Two flat leads, each of three cores and 2.4 × 0.8 mm, leave a tilting camera pod one on top of the other through a port in its back. The port is 9 × 6 mm with 2 mm corners, in a wall 2.4 mm thick, and is that big because the leads' plugs must pass through it first. Afterwards it has to be closed against loft dust, with the leads held so that they don't saw on the edge as the pod swings through 60°. Nothing should stand out of the wall, as the pod turns close to its surroundings. It's fitted by hand and must come out again for repairs; 50 a year.

This is a plug that holds by its own squeeze, so it needs no adhesive and pulls out for repairs. EPDM sheet, 2 mm thick, is thinner than the 2.4 mm wall, and has to stay so when it's squeezed. Rubber keeps its volume: squeezed from 17% oversize both ways, it would thicken to 2 × 1.17² = 2.7 mm and stand out of the wall by nearly 0.2 mm on either side. From 7% it thickens to 2 × 1.07² = 2.3 mm and stays within the wall.

So the outline is the port's, made 7% larger: 9.6 × 6.4 mm with 2.1 mm corners. Pressed in, the rubber shrinks to the port and the slot in its middle shrinks with it. I cut that slot 3.0 × 1.7 mm. In place it's 2.8 × 1.59 mm at most, as a hole in squeezed rubber closes by more than the outline does. That's lower than the 1.6 mm stack of leads, so it grips them.

The plugs can't pass such a slot, so a slit, cut from the edge with a knife at fitting, lets the leads in sideways, and the squeeze shuts it again. Laser cutting makes outline and slot in one go without a die.

The model, in FreeCAD:

```python
"""Pod grommet."""

import FreeCAD as App
import Part
from FreeCAD import Vector

RUBBER_FREE = 1.07  # a rubber plug's size over its hole's; from 1.1 on, it would thicken past the wall
POD_PORT = (9, 6)
RIBBON_W = 2.4
RUBBER_T = 2


def slot_overall(w, h):
    """A face in XY, centred on the origin, with round ends along x."""
    r = h / 2
    c = w / 2 - r
    return Part.Face(Part.Wire([
        Part.LineSegment(Vector(-c, -r, 0), Vector(c, -r, 0)).toShape(),
        Part.Arc(Vector(c, -r, 0), Vector(c + r, 0, 0), Vector(c, r, 0)).toShape(),
        Part.LineSegment(Vector(c, r, 0), Vector(-c, r, 0)).toShape(),
        Part.Arc(Vector(-c, r, 0), Vector(-c - r, 0, 0), Vector(-c, -r, 0)).toShape(),
    ]))


# its knife slit is left out
w, h = (RUBBER_FREE * v for v in POD_PORT)
plug = Part.makeBox(w, h, RUBBER_T, Vector(-w / 2, -h / 2, 0))
corners = [e for e in plug.Edges if e.BoundBox.ZLength > RUBBER_T / 2]
plug = plug.makeFillet(2 * RUBBER_FREE, corners)
plug = plug.cut(slot_overall(RIBBON_W + 0.6, 1.7).extrude(Vector(0, 0, RUBBER_T)))

result = plug
Part.show(result)
```
